This part locks a plug-in relay in its socket and, pushed outward by a finger, lifts it out. Datum: pivot axis, x towards the relay, z up, part shut.

- Pivot: 2.4 mm post between bosses 10.4 apart. Ledges stop the swing at 14°.
- Bay wall: outer face at x 2.4.
- Relay: near edge x 3.4, middle x 17.9, base z −0.4, top z 15.3.
- Bay floor: top at z −0.4, with a central slot 2.4 wide to x 19.2. Free room below to z −6.9.
- Detent: a sprung R0.7 nose, 17.55 from the axis and 7.8° below horizontal, yields 1.25 outward at about 6.5 N. It must hold both end positions.

The contacts grip with 25 N, at worst 32 N, for the first 1.2 mm. Lift at least 2.5 mm with at most 30 N at the finger. Total width is at most 14 mm. It carries a marker tag about 6 mm wide. Surroundings: cabinet, 55 °C, V-0. We need 300,000 a year.

One piece has to lock, lift and index, so I make it a bell crank, injection moulded in V-0 polyamide and parted on its middle plane.

A level land sits 0.25 mm above the relay and reaches 1 mm over its edge. The wedge waits 0.8 mm under the floor's top, so the land has all but left the edge when lifting starts. At 14° the wedge has raised the relay about 3.2 mm, near its middle.

Stiffness decides the sections. The stem is 10.2 × 3.2 mm: 30 N × 15 mm / 17.4 mm³ = 26 MPa. It runs round the back of the hub into a heel, with no neck. The wedge can be only 2 mm wide in its slot, so its root is 5.9 mm deep: 36 N × 12.5 mm / 11.6 mm³ = 39 MPa. An R1.4 blend joins it to the hub.

The wedge ends in a V-shaped cam with its tip at 18.8 mm radius, so the nose pushes it to either stop. The 2.6 mm bore is countersunk to find the post.

CAD program (CadQuery, mm):

```python
"""Lever."""

from math import cos, hypot, radians, sin, tan
import cadquery as cq

WIDTH = 14
DRAFT = 0.5
FACE = WIDTH / 2
PLAY = 0.1
BAY_X = -11.7
BAY_Z = 70.6
BAY_WALL = 0.9
BAY_LEFT = BAY_X - BAY_WALL
PIVOT = (-15, 71)
POST_D = 2.4
HUB_D = 4.4
HUB_W = 10.2
ARM_W = 2
LOCK = BAY_Z + 15.7 + 0.25 - PIVOT[1]
HEAD = [(-5.1, 13), (-4.2, 13), (-3.2, 13.95, 1), (2.8, LOCK), (4.4, LOCK), (7, 17.1, 0.3), (6.4, 19.2, 4), (6.8, 21.8, 0.5), (5.3, 22, 0.3),
        (5.2, 20.9), (3.5, 20.5, 0.8), (3.3, 18.9), (3.7, 18.5), (3.7, 17.6), (1.9, 17.15), (1.6, 17.55), (1.2, 17.45), (1, 16.9), (0.1, 16.6), (-0.2, 17.05),
        (-0.6, 16.95), (-0.8, 16.4), (-2.2, 16.1), (-2.4, 16.8), (-2.1, 17.3), (-3.3, 18.8, 0.8), (-5.1, 18.5, 0.4)]
HEEL, KEEL = -6.1, -6.6
STEM = [(-0.8, 5, 2), (-3.9, 0.5, 3), (-2.2, HEEL), (0.2, HEEL), (1.2, -1), (2.1, 0),
        (BAY_LEFT - PIVOT[0], 4), (BAY_LEFT - PIVOT[0], 15.8), (-0.8, 15.8)]
CAM_R = 18.8
CAM_AT = -14.3
CAM_SPAN = 8.2
CAM_DROP = 1.35


def polar(r, angle):
    return r * cos(radians(angle)), r * sin(radians(angle))


def shape(points, y=0, inset=0):
    """A side profile at y, its sides moved in by inset; a point's third number is its corner radius."""
    sketch = cq.Workplane("XZ", origin=(0, y, 0))
    before, after = points[-1:] + points[:-1], points[1:] + points[:1]
    area = sum(p[0] * q[1] - q[0] * p[1] for p, q in zip(points, after))
    inward = inset if area > 0 else -inset
    for i, (a, b, c) in enumerate(zip(before, points, after)):
        u = cq.Vector(b[0] - a[0], b[1] - a[1]).normalized()
        v = cq.Vector(c[0] - b[0], c[1] - b[1]).normalized()
        bend = u.cross(v).z
        corner = cq.Vector(b[0], b[1]) + (v - u) * (inward / bend)
        r = 0
        if len(b) == 3:
            r = b[2] - inset if bend * area > 0 else b[2] + inset
        reach = r * abs(bend) / (1 + u.dot(v))
        start, end = corner - u * reach, corner + v * reach
        sketch = sketch.lineTo(start.x, start.y) if i else sketch.moveTo(start.x, start.y)
        if r:
            centre = corner + (v - u) * (r / abs(bend))
            middle = centre - (v - u).normalized() * r
            sketch = sketch.threePointArc((middle.x, middle.y), (end.x, end.y))
    return sketch.close()


def drafted(points, y):
    """A side profile extruded from the middle to y, narrowing by the mould's draft."""
    inset = abs(y) * tan(radians(DRAFT))
    return cq.Solid.makeLoft([shape(points).val(), shape(points, y, inset).val()], True)


cam = [polar(CAM_R - CAM_DROP, CAM_AT - CAM_SPAN), (*polar(CAM_R, CAM_AT), 0.3), polar(CAM_R - CAM_DROP, CAM_AT + CAM_SPAN)]
root = [(2.1, -0.7, 1.4), (2.1, 1), (0, 1), (-0.8, KEEL), (5, KEEL), (8.8, HEEL)]  # deepened, and blended into the hub
crank = [*root, (15, HEEL), *cam, (16.7, -1.3, 0.3), (14.9, -1.2, 1), (13.8, -1.35)]
lever = shape(crank).extrude(ARM_W / 2, both=True)

# hub and stem
hub_end = HUB_D / 2 - HUB_W / 2 * tan(radians(DRAFT))
hub = (
    cq.Workplane("XY")
    .polyline([(0, -HUB_W / 2), (-hub_end, -HUB_W / 2), (-HUB_D / 2, 0), (-hub_end, HUB_W / 2), (0, HUB_W / 2)])
    .close()
    .revolve(360, (0, 0, 0), (0, 1, 0))
)
for way in (-1, 1):
    lever = lever.union(cq.Workplane(obj=drafted(HEAD, way * FACE)))
    lever = lever.union(cq.Workplane(obj=drafted(STEM, way * HUB_W / 2)))
lever = lever.union(hub)

result = (
    lever.copyWorkplane(cq.Workplane("ZX", origin=(0, HUB_W / 2, 0)))
    .pushPoints([(0, 0)])
    .cskHole(POST_D + 2 * PLAY, POST_D + 0.8, 82)
)
```
